Two side arms meet an upright spine at the heart of a hanging drone. Clamps hold them between a front plate and this rear one, whose mid-planes lie 24 mm apart. Positions are (across, up) from the crossing.

- Twelve M3 studs come through at (±56, ±11), (±92, ±11) and (±11, ±34); their nuts are tightened on this plate.
- M3 screws with 5.7 mm heads must be put in through it, onto the front plate, at (±11, 20) and (±90.5, 25).
- Leads with their plugs pass at (±22, 25), through front openings 8 × 24 mm.
- An arm can bring in 21 N·m of twist about its own axis, which the two plates pass to the spine.
- The cover around it leaves 204 × 106 mm.
- Outdoors; low mass; 10 a year.

The two plates take the twist as a couple: 21 N·m over 24 mm is 875 N in the plane of each. That suits flat sheet, so this is 2 mm 6061, 196 × 100 mm with 4 mm corners, cut by laser, tumbled and anodised.

The weakest section runs through a lead window. With the whole force at the outer clamp, and counting only the 61 mm strip below the window, 875 N × 70 mm / 1,240 mm³ gives 49 MPa. The middle band therefore stays whole. Four 18 mm high openings save mass further out, above and below the arms.

The lead windows are 12 × 28 mm, larger than the front ones, so that plugs pass without catching. Stud holes are 3.4 mm. The four screw places get 6.5 mm holes, which let the whole 5.7 mm head and its key through to the front plate.

CAD program (build123d, mm):

```python
"""Back plate."""

from build123d import *

ARM_CLAMPS, SPINE_CLAMP = (56, 92), 34
CLEAR = {2.5: 2.9, 3: 3.4, 4: 4.5}
CLAMP_BOLTS = 22
PLATE_W, PLATE_H, PLATE_T, PLATE_R = 196, 100, 2, 4
WINDOW_X = 22
WINDOW_Z = 25
BACK_WINDOW = (12, 28, 4)
CASE_SCREWS, DRIVER_HOLE = [(s * x, z) for s in (-1, 1) for x, z in ((11, 20), (90.5, 25))], 6.5
BACK_LIGHTENING = [(s * x, z, w, 18) for s in (-1, 1) for x, z, w in ((71, 33, 24), (76, -33, 28))]
X = Vector(1, 0, 0)
Z = Vector(0, 0, 1)
CLAMP_HOLES = (-CLAMP_BOLTS / 2, CLAMP_BOLTS / 2)
CENTRE_CLAMPS = [((s * x, 0), X) for s in (-1, 1) for x in ARM_CLAMPS] + [((0, s * SPINE_CLAMP), Z) for s in (-1, 1)]
CENTRE_BOLTS = [(x, z + h) if along == X else (x + h, z) for (x, z), along in CENTRE_CLAMPS for h in CLAMP_HOLES]


def plate_blank(holes, window, lightening):
    with BuildSketch() as blank:
        RectangleRounded(PLATE_W, PLATE_H, PLATE_R)
        for places, d in holes:
            with Locations(*places):
                Circle(d / 2, mode=Mode.SUBTRACT)
        with Locations((-WINDOW_X, WINDOW_Z), (WINDOW_X, WINDOW_Z)):
            RectangleRounded(*window, mode=Mode.SUBTRACT)
        for x, z, w, h in lightening:
            with Locations((x, z)):
                RectangleRounded(w, h, PLATE_R, mode=Mode.SUBTRACT)
    return blank.sketch


with BuildPart() as plate:
    extrude(plate_blank([(CENTRE_BOLTS, CLEAR[3]), (CASE_SCREWS, DRIVER_HOLE)], BACK_WINDOW, BACK_LIGHTENING), PLATE_T)

result = plate.part
```
